The cabinet wall of a benchtop bath carries the tank and encloses the electronics. Datum: centre of the cabinet on the bench top, y to the rear.

- Top: a support ring, 337.6 × 427.6 mm with 18.8 mm corner radii, fits inside, its upper face at z = 320.4. It brings 180 N plus a 250 N lean.
- Bottom: a tray, 336.8 × 426.8 mm, underside at z = 20. Side screws M4 at y = −165, 0, 165; z = 32.
- Front: display glass 165 × 100 mm, centred at z = 115. M3 fixings at x = ±94, z = 67 and 163.
- Rear: a removable cover with M4 screws at x = −71 and 137; z = 55, 165, 275. Its fan (80 mm square, x = 80) and inlet (37 mm wide, x = −22) reach inside. Above the cover, a header 190 mm wide, centred at x = 33, is welded into the wall from z = 290.4 to 320.4; it closes the gap there and bears the ring.
- Drain: a 21 mm thread at x = −115, z = 115 sinks 14 mm into place.
- Right side: USB type B socket at y = −128, z = 47.
- Splashes; 300 a year.

The wall is mostly enclosure, and its loads run straight down it, so 1.2 mm sheet is enough. I choose 304 stainless with white powder coat, as splashes will find the cut edges.

One laser-cut strip, bent at four 20 mm corners, makes a wall 340 × 430 mm outside and 300 mm high. A 190 mm opening at the back runs the full height. It leaves the strip open, so the last corners can be formed, and it admits the fan and inlet. The cover's screws sit 9 mm beyond its edges.

The drain passes through the fixed wall beside the opening, so the cover can come off without touching it. Its slot is 23 mm wide and has 14 mm of extra height for the thread to sink.

The display window is 166 × 101 mm, 0.5 mm clear of the glass on each side. Holes of 4.2 and 5.4 mm take clinched M3 and M4 fixings. The lower edge and USB window are broken by 0.3 mm for hands.

CAD program (build123d, mm):

```python
"""Housing. Its lower edge lies on z = 0 here, which is 20.4 above the bench top."""

from build123d import *

WIDTH, DEPTH, HEIGHT, CORNER, SKIN = 340, 430, 325, 20, 1.2
RIM_T = 3
EDGE_BREAK = 0.3  # cut edges that a hand meets are deburred at the bench
GASKET_SET = 1.6
HOUSING_H = 300
RIM_Z = HEIGHT - RIM_T
DECK_Z = RIM_Z - GASKET_SET
HOUSING_Z = DECK_Z - HOUSING_H
M4 = 4.5
CLINCH = {3: 4.2, 4: 5.4, 5: 6.4}  # holes for clinch nuts and standoffs
SCREEN_Z = 115
LENS_W = 165
LENS_H = 100
LENS_R = 5
LENS_CUT = LENS_W + 1, LENS_H + 1, LENS_R + 0.5
SCREEN_HOLES = [(x, z) for x in (-94, 94) for z in (-48, 48)]
OPENING_X = 33
OPENING = 190
PANEL_SCREWS = [(OPENING_X + s * (OPENING / 2 + 9), z) for s in (-1, 1) for z in (55, 165, 275)]
TANK_H = 150
FLOOR_Z = HEIGHT - TANK_H
PIPE_BEND = 32
PIPE_LEG = 28
DRAIN_X = -115
DRAIN_Z = FLOOR_Z - PIPE_LEG - PIPE_BEND
DRAIN_HOLE, DRAIN_DROP = 23, 14  # a slot, in which the drain's thread sinks into place
FOOT_H = 20
LIP_SCREWS = (-165, 0, 165)
LIP_Z = 32
BOARD_POST, BOARD_T = 20, 1.6
BOARD_Z = FOOT_H + BOARD_POST
CONTROL_AT = (54, -150)
USB_Y = 22
USB_AT, USB_CUT = (CONTROL_AT[1] + USB_Y, BOARD_Z + BOARD_T + 5.5), (17, 16, 2)  # USB type B, in the right side


def band(w, l, r, wide):
    """A rounded rectangular ring, by its outside."""
    RectangleRounded(w, l, r)
    RectangleRounded(w - 2 * wide, l - 2 * wide, r - wide, mode=Mode.SUBTRACT)


with BuildPart() as housing:
    with BuildSketch():
        band(WIDTH, DEPTH, CORNER, SKIN)
        with Locations((OPENING_X, DEPTH / 2)):
            Rectangle(OPENING, 10, mode=Mode.SUBTRACT)
    extrude(amount=HOUSING_H)
    with BuildSketch(Plane.XZ), Locations((0, SCREEN_Z - HOUSING_Z)):
        RectangleRounded(*LENS_CUT)
        with Locations(*SCREEN_HOLES):
            Circle(CLINCH[3] / 2)
    extrude(amount=DEPTH, mode=Mode.SUBTRACT)
    with BuildSketch(Plane.XZ), Locations((0, -HOUSING_Z)):
        with Locations(*PANEL_SCREWS):
            Circle(CLINCH[4] / 2)
        with Locations((DRAIN_X, DRAIN_Z + DRAIN_DROP / 2)):
            SlotCenterToCenter(DRAIN_DROP, DRAIN_HOLE, rotation=90)
    extrude(amount=-DEPTH, mode=Mode.SUBTRACT)
    with BuildSketch(Plane.YZ), Locations(*[(y, LIP_Z - HOUSING_Z) for y in LIP_SCREWS]):
        Circle(M4 / 2)
    extrude(amount=WIDTH, both=True, mode=Mode.SUBTRACT)
    with BuildSketch(Plane.YZ), Locations((USB_AT[0], USB_AT[1] - HOUSING_Z)):
        RectangleRounded(*USB_CUT)
    extrude(amount=WIDTH, mode=Mode.SUBTRACT)
    chamfer(housing.edges(Select.LAST).group_by(Axis.X)[-1] + housing.edges().group_by(Axis.Z)[0], EDGE_BREAK)

result = housing.part
```
